This bracket closes the rear of a servo motor, carries the rear bearing and seats the encoder. Measure from its joint face with the frame, positive into the motor.

- Frame: 86 mm square with relieved corners, register 81.4 H7, 6 deep. M4 threads on an 89 mm circle, at 58° and every 90°.
- Bearing 6202 (15 x 35 x 11) from 1.5 to 12.5 mm. Its outer ring slides, pushed by a 34.5 mm wave washer that needs 1.8 mm behind the bearing. Load 111 N sideways, 70 N along.
- A live ring-shaped board, 49 mm in the bore, with wire ends down to 8.5 mm. Keep metal 3 mm away.
- Encoder base: flat seat at -3 mm, 16.9 mm pilot, two M3 screws at ±25.5 mm, 58 mm over its ears.
- Rear cover: 62.7 mm lip entering 1.3 mm, gasket, four M3 screws at 37.5 mm radius on the diagonals.

The joint must hold IP67. We need 6,000 a year.

A bearing boss, a spigot and several lugs on one plate suit a die casting. A380 is cast with 0.5 mm of stock where it is then turned.

The plate is 7 mm thick. A 63 mm recess, 4 deep, brings the encoder's seat to -3 mm and takes the cover's lip. The bearing bore is 35 H7, so the outer ring can slide, and its floor leaves 1.8 mm for the wave washer. The boss is 42 mm across at its end, 3.5 mm thick round the bearing, which keeps it clear of the live board.

The spigot is 81.4 g6. It carries an O-ring groove, 1.2 mm deep for 1.5 mm cord, and a centring land 2.65 long beyond it.

Only 3 mm of web is left under the recess, so lugs stand behind the encoder's threads; without them the 6.5 mm deep holes would break through into the motor. Smaller lugs back the cover's threads. Four ribs tie boss to spigot. The M4 heads sink into counterbores 4.3 deep.

CAD program (CadQuery, mm):

```python
"""Rear bracket."""

from math import cos, radians, sin, tan
import cadquery as cq

FLANGE = 86
PILOT_D = 80
MOUNT_PCD = 100
TIE_PCD, TIE_ANGLE = 89, 58  # the M4 screws that hold the brackets on the frame
TIE_HOLE_D, TIE_SINK_D, TIE_SINK_H = 4.5, 7.5, 4.3
STOCK = 0.5  # left on cast faces for the lathe
DRAFT_OUT = 1.5
DRAFT_IN = 3
LEAD_IN, RING_EDGE = 0.5, 0.3
EDGE_BREAK = 0.3  # on the cut edges of frame and brackets that a hand meets
TAP_DRILL = {3: 2.5, 4: 3.3, 5: 4.2}
DRILL_POINT = 140
REAR_BEARING = (15, 35, 11)
FLOAT_PLAY = 0.02
WAVE_GAP = 1.8
FRAME_Z = 24
RELIEF_R, FRAME_EDGE_R = 6, 1  # room for the mounting bolts and their key
REGISTER_D = 81.4
SPIGOT_H = 5.5
SPIGOT_PLAY = 0.03
SPIGOT_INNER_R = 37.5
ORING_BORE = 79
ORING_GROOVE_W = 1.85
ORING_LAND = 0.7
STACK_Z = 43
REAR_SHOULDER_H = 3.5
BALANCE_T = 3
REAR_T, REAR_RECESS_D, REAR_RECESS_H, REAR_BOSS_D, REAR_HOLE_D = 7, 63, 4, 42, 17
REAR_RIB_W, REAR_RIB_H, REAR_LUG_D, REAR_LUG_H, EAR_LUG_H = 2.5, 3, 7, 4, 6.2
M3_TAP_DEPTH, M3_DRILL_DEPTH = 5.5, 6.5
EAR_R = 25.5
COVER_SCREW_R = 37.5
REAR_Z = FRAME_Z - REAR_T
REAR_BEARING_TOP = STACK_Z - BALANCE_T - REAR_SHOULDER_H
REAR_BEARING_Z = REAR_BEARING_TOP - REAR_BEARING[2]
REAR_FLOOR = REAR_BEARING_Z - WAVE_GAP - REAR_Z
REAR_BOSS_H = REAR_BEARING_TOP - LEAD_IN - REAR_Z


def polar(r, angle):
    return r * cos(radians(angle)), r * sin(radians(angle))


def ring_of(r, count, start):
    return [polar(r, start + 360 * k / count) for k in range(count)]


def lean(height, draft):
    """How far a drafted wall leans over a height."""
    return height * tan(radians(draft))


MOUNT_HOLES = ring_of(MOUNT_PCD / 2, 4, 45)
TIE_HOLES = ring_of(TIE_PCD / 2, 4, TIE_ANGLE)
COVER_HOLES = ring_of(COVER_SCREW_R, 4, 45)
EAR_HOLES = ring_of(EAR_R, 2, 90)


def turned(points):
    """A section (r, z) revolved about z."""
    return cq.Workplane("XZ").polyline(points).close().revolve(360, (0, 0, 0), (0, 1, 0))


def tapped_hole(d, tap_depth, drill_depth):
    """A blind tapped hole that goes up from z = 0."""
    core = TAP_DRILL[d] / 2
    return turned([(0, 0), (d / 2, 0), (d / 2, tap_depth), (core, tap_depth), (core, drill_depth),
                   (0, drill_depth + lean(core, 90 - DRILL_POINT / 2))])


def frame_outline():
    """The square of frame and rear bracket, relieved at the corners for the mounting bolts."""
    side, start = FLANGE / 2, MOUNT_HOLES[0][0] - RELIEF_R
    inner = start + 0.1
    return (
        cq.Sketch()
        .polygon([(side, -start), (side, start), (start, start), (start, side), (-start, side), (-start, start),
                  (-side, start), (-side, -start), (-start, -start), (-start, -side), (start, -side),
                  (start, -start), (side, -start)])
        .vertices(">X or <X or >Y or <Y")
        .fillet(FRAME_EDGE_R)
        .reset()
        .vertices(cq.selectors.BoxSelector((-inner, -inner, -1), (inner, inner, 1)))
        .fillet(RELIEF_R)
        .reset()
    )


def spigot_contour(face):
    """From a bracket's joint face at z = face over the O-ring groove and the centring land to the spigot's end."""
    r, groove = (REGISTER_D - SPIGOT_PLAY) / 2, ORING_BORE / 2
    steps = [(r, 0), (r, ORING_LAND), (groove, ORING_LAND), (groove, ORING_LAND + ORING_GROOVE_W),
             (r, ORING_LAND + ORING_GROOVE_W), (r, SPIGOT_H - RING_EDGE), (r - RING_EDGE, SPIGOT_H)]
    return [(x, face + h) for x, h in steps]


def open_edges(bracket, z, hole_d=0):
    """The rim of a bracket's turned face at z, and the mouths of the holes of that diameter in it."""
    faces = bracket.faces("|Z").filter(lambda f: abs(f.Center().z - z) < 0.01).vals()
    face = max(faces, key=lambda f: f.Area())
    mouths = [e for e in face.Edges() if e.geomType() == "CIRCLE" and abs(e.radius() - hole_d / 2) < 0.01]
    return face.outerWire().Edges() + mouths


def rear_bracket_casting():
    """As it leaves the die; z = 0 is the cover's face"""
    face, rim_end = REAR_T + STOCK, REAR_T + SPIGOT_H + STOCK
    recess, hole, bore, boss = REAR_RECESS_D / 2 - STOCK, REAR_HOLE_D / 2 - STOCK, REAR_BEARING[1] / 2 - STOCK, REAR_BOSS_D / 2
    spigot = REGISTER_D / 2 + STOCK
    flange = (
        cq.Workplane("XY", origin=(0, 0, -STOCK))
        .placeSketch(frame_outline())
        .extrude(face + STOCK, taper=DRAFT_OUT)
        .cut(cq.Workplane("XY").cylinder(4 * REAR_T, PILOT_D / 2))
    )
    core = turned([
        (spigot, -STOCK), (recess, -STOCK), (recess - lean(REAR_RECESS_H, 5), REAR_RECESS_H - STOCK),
        (hole, REAR_RECESS_H - STOCK), (hole - lean(4, 5), REAR_FLOOR + STOCK),
        (bore - lean(REAR_BOSS_H - REAR_FLOOR, DRAFT_IN), REAR_FLOOR + STOCK), (bore, REAR_BOSS_H), (boss, REAR_BOSS_H),
        (boss + lean(REAR_BOSS_H - REAR_T, DRAFT_IN), REAR_T), (SPIGOT_INNER_R - lean(SPIGOT_H + STOCK, 5), REAR_T),
        (SPIGOT_INNER_R, rim_end), (spigot, rim_end), (spigot + lean(SPIGOT_H, DRAFT_IN), face)])
    core = core.edges("%CIRCLE").filter(lambda e: abs(e.Center().z - REAR_T) < 0.01).fillet(1)
    # Ribs from the bearing boss to the spigot, and lugs behind the tapped holes
    floor = (0, 0, REAR_T - 1)
    ribs = (
        cq.Workplane("XY", origin=floor)
        .polarArray((boss + SPIGOT_INNER_R) / 2, 45, 360, 4)
        .rect(SPIGOT_INNER_R - boss + 2, REAR_RIB_W)
        .extrude(REAR_RIB_H + 1, taper=DRAFT_IN)
    )
    ear_lugs = (
        cq.Workplane("XY", origin=floor)
        .polarArray(EAR_R - 1.5, 90, 360, 2)
        .slot2D(REAR_LUG_D + 3, REAR_LUG_D)
        .extrude(EAR_LUG_H, taper=DRAFT_IN)
    )
    cover_lugs = (
        cq.Workplane("XY", origin=floor)
        .pushPoints(ring_of(SPIGOT_INNER_R - 1.5, 4, 45))
        .circle(REAR_LUG_D / 2)
        .extrude(REAR_LUG_H, taper=DRAFT_IN)
    )
    return flange.union(core).union(ribs).union(ear_lugs).union(cover_lugs)


def rear_bore_contour():
    """Through the rear bracket from the cover's face: recess, encoder seat, pilot hole, spring seat, bearing seat."""
    recess, hole, seat = REAR_RECESS_D / 2, REAR_HOLE_D / 2, (REAR_BEARING[1] + FLOAT_PLAY) / 2
    return [(recess + LEAD_IN, 0), (recess, LEAD_IN), (recess, REAR_RECESS_H), (hole + LEAD_IN, REAR_RECESS_H),
            (hole, REAR_RECESS_H + LEAD_IN), (hole, REAR_FLOOR), (seat, REAR_FLOOR), (seat, REAR_BOSS_H - LEAD_IN),
            (seat + LEAD_IN, REAR_BOSS_H)]


end = REAR_T + SPIGOT_H
bracket = (
    rear_bracket_casting()
    .cut(cq.Workplane("XY").circle(FLANGE).extrude(-1))
    .cut(turned([(FLANGE, REAR_T), *spigot_contour(REAR_T), (SPIGOT_INNER_R - 1, end),
                 (SPIGOT_INNER_R - 1, end + 1), (FLANGE, end + 1)]))
    .cut(turned([(0, 0), *rear_bore_contour(), (0, REAR_BOSS_H)]))
    .cut(cq.Workplane("XY").pushPoints(TIE_HOLES).circle(TIE_HOLE_D / 2).extrude(REAR_T))
    .cut(cq.Workplane("XY").pushPoints(TIE_HOLES).circle(TIE_SINK_D / 2).extrude(TIE_SINK_H))
)

m3_hole = tapped_hole(3, M3_TAP_DEPTH, M3_DRILL_DEPTH)
for x, y in COVER_HOLES:
    bracket = bracket.cut(m3_hole.translate((x, y, 0)))
for x, y in EAR_HOLES:
    bracket = bracket.cut(m3_hole.translate((x, y, REAR_RECESS_H)))

rims = open_edges(bracket, 0, TIE_SINK_D) + open_edges(bracket, REAR_T)
result = bracket.newObject(rims).chamfer(EDGE_BREAK)
```
